A child sets a toy to off, music or dance by pushing this piece sideways with a finger, at about 3 N. It works behind a panel 1.2 mm thick with a window 16 wide × 6.6 high. Taking the panel's inner face as datum, the switch's body begins 1.6 mm inside it, and the switch's 3 × 3 mm lever reaches 3.2 mm outward through the window. The lever has three positions, 3 mm apart, with the middle one at the window's centre. The toy's outer surface lies 4.7 mm outward of the datum, round a sloping recess. The window should stay covered in every position. 200,000 a year.

Finger force is small, so this is one ABS moulding: a plate that hides behind the panel and a knob that comes out through it.

The plate is 1.2 mm thick in a gap of 1.6, which leaves it free to slide. It is 24 mm long. At 3 mm off centre its trailing end is still 9 mm from the window's middle, 1 mm past the edge, so no gap opens. Its 9.5 mm height overlaps the window by 1.45 mm above and below.

The knob is 8.2 × 6.2 mm. At full travel its side is 7.1 mm from the middle, inside the window's 8, so the switch sets the stops and not the panel. At 5 mm long it ends about level with the toy's surface, where the recess lets a finger reach its sides. A square pocket, 3.2 mm at its mouth, takes the lever and leaves 1.6 mm of plastic at the knob's end.

The part in CadQuery (millimetres):

```python
"""Slider. Z = 0 is the plate's outer face, 0.1 mm inside the panel's inner face; the knob points out of the toy, to -Z."""

import cadquery as cq

WALL = 1.6
DRAFT = 1
RIB_DRAFT = 0.5
PLAY = 0.1
KNOB_W, KNOB_H, KNOB_L = 8.2, 6.2, 5
SLIDER_W, SLIDER_H, SLIDER_T = 24, 9.5, 1.2
LEVER_W = 3


def rounded(w, h, r):
    return cq.Sketch().rect(w, h).vertices().fillet(r)


plate = cq.Workplane("XY").placeSketch(rounded(SLIDER_W, SLIDER_H, 1)).extrude(SLIDER_T)
knob = (
    cq.Workplane("XY")
    .placeSketch(rounded(KNOB_W, KNOB_H, 0.9))
    .extrude(-KNOB_L, taper=DRAFT)
    .faces("<Z")
    .edges()
    .fillet(0.6)
)
lever_hole = (
    cq.Workplane("XY", origin=(0, 0, SLIDER_T))
    .rect(LEVER_W + 2 * PLAY, LEVER_W + 2 * PLAY)
    .extrude(WALL - KNOB_L - SLIDER_T, taper=RIB_DRAFT)
)
slider = plate.union(knob).cut(lever_hole)

result = slider
```
